- Turns a thermostat dial's rotation into fine axial movement: 300° for 60 K, or 0.42 mm in all.
- Datum: the rear face of the steel frame, forward positive, with the dial at 7 °C. From there the spindle moves 0.37 mm in and 0.05 mm out.
- The frame has an M4 x 0.5 thread from 0 to 2.8 mm.
- A ceramic pin, 2 mm in diameter and 11 mm long, lies from -6.6 to 4.4 mm. It must slide and be guided, and it passes the movement to a live leaf.
- An M2 x 5 set screw bears on the pin's front end. It is adjusted from the front at calibration, before the dial goes on.
- The dial has a blind 4.92 mm bore from 6.0 to 11.1 mm. It must neither slip nor come off.
- A spring pushes the dial forward with about 21 N.
- 20,000 a year.

Pin, set screw and dial all share one axis, so the spindle is a hollow turned part. I choose free-cutting brass: it takes fine threads cleanly and runs well in the steel frame. All features are cut in one chucking, which keeps bore and thread concentric.

The M4 x 0.5 thread gives 0.5 x 300 / 360 = 0.42 mm. It is 5.3 mm long and starts 0.4 mm behind the frame, so the frame's 2.8 mm thread stays fully engaged over the whole travel. A relief of 3.2 mm diameter and 1.1 mm length lets the threading tool run out.

The tip has a 2.15 mm bore, 5.3 mm deep, which guides the pin over 4.8 mm. From there an M2 thread runs through to the front, so the set screw can be reached and can advance into the bore.

The dial's seat is knurled, 5 mm in diameter and 5.1 mm long, for a press fit. The relief is the thinnest section: 21 N / 4.9 mm² = 4.3 MPa.

CAD program (OpenSCAD, mm):

```openscad
// Spindle. Hollow: the push pin slides in its tip, against the trim screw. The dial's seat is knurled
// z = 0 is the tip, 0.4 mm behind the frame's rear face with the dial at 7 °C; +z points forward

$fn = 96;

THREAD = 4;
THREAD_L = 5.3;
RELIEF_D = 3.2;
RELIEF_L = 1.1;
KNURL_D = 5;
SPINDLE_L = 11.5;
PIN_BORE = 2.15;
PIN_DEPTH = 5.3;
TRIM_D = 2;
CHAMFER = 0.3;
eps = 0.01;

module body() {
    rotate_extrude()
        polygon([
            [0, 0],
            [THREAD / 2 - CHAMFER, 0],
            [THREAD / 2, CHAMFER],
            [THREAD / 2, THREAD_L],
            [RELIEF_D / 2, THREAD_L],
            [RELIEF_D / 2, THREAD_L + RELIEF_L],
            [KNURL_D / 2, THREAD_L + RELIEF_L],
            [KNURL_D / 2, SPINDLE_L],
            [0, SPINDLE_L]
        ]);
}

difference() {
    body();
    translate([0, 0, -eps])
        cylinder(d = PIN_BORE, h = PIN_DEPTH + eps);
    translate([0, 0, PIN_DEPTH - eps])
        cylinder(d = TRIM_D, h = SPINDLE_L - PIN_DEPTH + 2 * eps);
}
```
